An operator sets two air pressures at the front of a machine's control column. The controls must not stick out where people pass. This part holds them behind an opening 152 wide and 120 mm high in the column's 1.5 mm steel skin.

Measured from the opening's centre and the column's front face:

- Two digital gauges sit above their regulators, in columns 40 mm left and right of centre.
- Each gauge has a 36 mm square front, snaps into a 31 mm square hole in 1.5 mm sheet and needs 30 mm behind it.
- Each regulator has a 22 mm threaded neck, a 27 mm ring nut and a knob that stands 25 mm proud. Its body needs 42 mm behind.
- The column's back cover lies 120 mm behind its face, and tubes need room too.
- Loads are finger pressure only.
- Yearly need: 120.

The gauges' catches fix the sheet at 1.5 mm. DC01 folds easily and welds to the steel skin, so the part is a shallow tray, cut by laser and folded on four sides.

Its floor lies 28 mm behind the column's face. The 25 mm knobs then end 3 mm inside the face, and 50 mm stays free behind the regulators for tubes. The walls' inner faces stand 152 and 120 mm apart, in line with the opening, and their edges butt against the back of the skin for welding.

The square gauge holes lie 10 mm above centre, and the 22.3 mm regulator holes 34 mm below it. That leaves 12.5 mm between a ring nut and the gauge above it, and as much to the lower wall. Each wall stops where its neighbour's bend starts, so the tray folds from one flat blank.

The model, in build123d:

```python
"""Air recess. Origin on the front of its floor, behind the opening's centre and 28 mm behind the column's face; y points up, z toward the operator."""

import math
from build123d import *

UP = (0, 0, 1)
FRONT = (0, -1, 0)
RIGHT = (1, 0, 0)
BELOW = (Align.CENTER, Align.CENTER, Align.MAX)
BOTH = (-1, 1)
WIDTH = 800
SIDE_X = WIDTH / 2
SHEET = 1.5
BEND_R = 1.5
COLUMN_W = 250
COLUMN_X = -SIDE_X + COLUMN_W / 2
SWITCH_HOLE = 22.3  # IEC 60947-5-1, 22 mm
BUTTON_PITCH = 80
AIR_RECESS = (152, 120)
AIR_DEPTH = 28
GAUGE_RISE = 10
KNOB_DROP = 34
GAUGE_CUTOUT = 31


def facing(at, way, along=None):
    """A place whose z points along way. On a wall, y points up."""
    return Location(Plane(at, x_dir=along or (Vector(UP).cross(Vector(way)) if not way[2] else RIGHT), z_dir=way))


def block(x, y, z, mode=Mode.ADD):
    """A box between two values on each axis."""
    with Locations((sum(x) / 2, sum(y) / 2, sum(z) / 2)):
        Box(abs(x[1] - x[0]), abs(y[1] - y[0]), abs(z[1] - z[0]), mode=mode)


def about(size, middle=0):
    return middle - size / 2, middle + size / 2


def holes(places, way, d, depth):
    """Holes into the face that looks along way."""
    with Locations(*[facing(p, way) for p in places]):
        Cylinder(d / 2, depth, align=BELOW, mode=Mode.SUBTRACT)


def rim(x, y, out):
    """The place on a sheet's show face where a bend starts; out points off the sheet."""
    return Plane((x, y, 0), x_dir=(out[1], -out[0], 0), z_dir=UP)


def fold(start, width, leg, angle=90, t=SHEET, r=BEND_R):
    """A bend and its flange. A positive angle folds away from the show face. leg: the straight length, or the plane that it reaches.
    Gives the place at the flange's far edge, for the next fold."""
    outline = lambda *points: Face(Wire.make_polygon(points))
    pivot = Axis(start.from_local_coords((0, 0, -t - r if angle > 0 else r)), start.x_dir * (-1 if angle > 0 else 1))
    revolve(outline(*[start.from_local_coords((s * width / 2, 0, z)) for s, z in ((-1, 0), (1, 0), (1, -t), (-1, -t))]), pivot, abs(angle))
    turn = lambda v: v.rotate(Axis((0, 0, 0), pivot.direction), abs(angle))
    flat = Plane(pivot.position + turn(start.origin - pivot.position), x_dir=start.x_dir, z_dir=turn(start.z_dir))
    a, b = (flat.from_local_coords((s * width / 2, 0, 0)) for s in BOTH)
    la, lb = ((leg.origin - p).dot(leg.z_dir) / flat.y_dir.dot(leg.z_dir) if isinstance(leg, Plane) else leg for p in (a, b))
    extrude(outline(a, b, b + flat.y_dir * lb, a + flat.y_dir * la), t, dir=-flat.z_dir)
    return Plane(flat.origin + flat.y_dir * la, x_dir=flat.x_dir, z_dir=flat.z_dir)


def recess_place(z, depth, tilt):
    return facing((COLUMN_X, depth, z - BEND_R * math.sin(math.radians(tilt))), FRONT) * Rot(-tilt, 0, 0)


def recess(size, depth, tilt):
    """A tray that is welded behind an opening of the column; its floor leans back by tilt."""
    w, h = size[0] - 2 * BEND_R, (size[1] - 2 * BEND_R) / math.cos(math.radians(tilt))
    skin = Plane(recess_place(0, depth, tilt).inverse() * facing((0, SHEET, 0), FRONT))
    block(about(w), about(h), (-SHEET, 0))
    for s in BOTH:
        fold(rim(s * w / 2, 0, (s, 0)), h, skin, -90)
        fold(rim(0, s * h / 2, (0, s)), w, skin, -90 - s * tilt)


with BuildPart() as tray:
    recess(AIR_RECESS, AIR_DEPTH, 0)
    for u in about(BUTTON_PITCH):
        block(about(GAUGE_CUTOUT, u), about(GAUGE_CUTOUT, GAUGE_RISE), (-SHEET, 0), Mode.SUBTRACT)
        holes([(u, -KNOB_DROP, 0)], UP, SWITCH_HOLE, SHEET)

result = tray.part
```
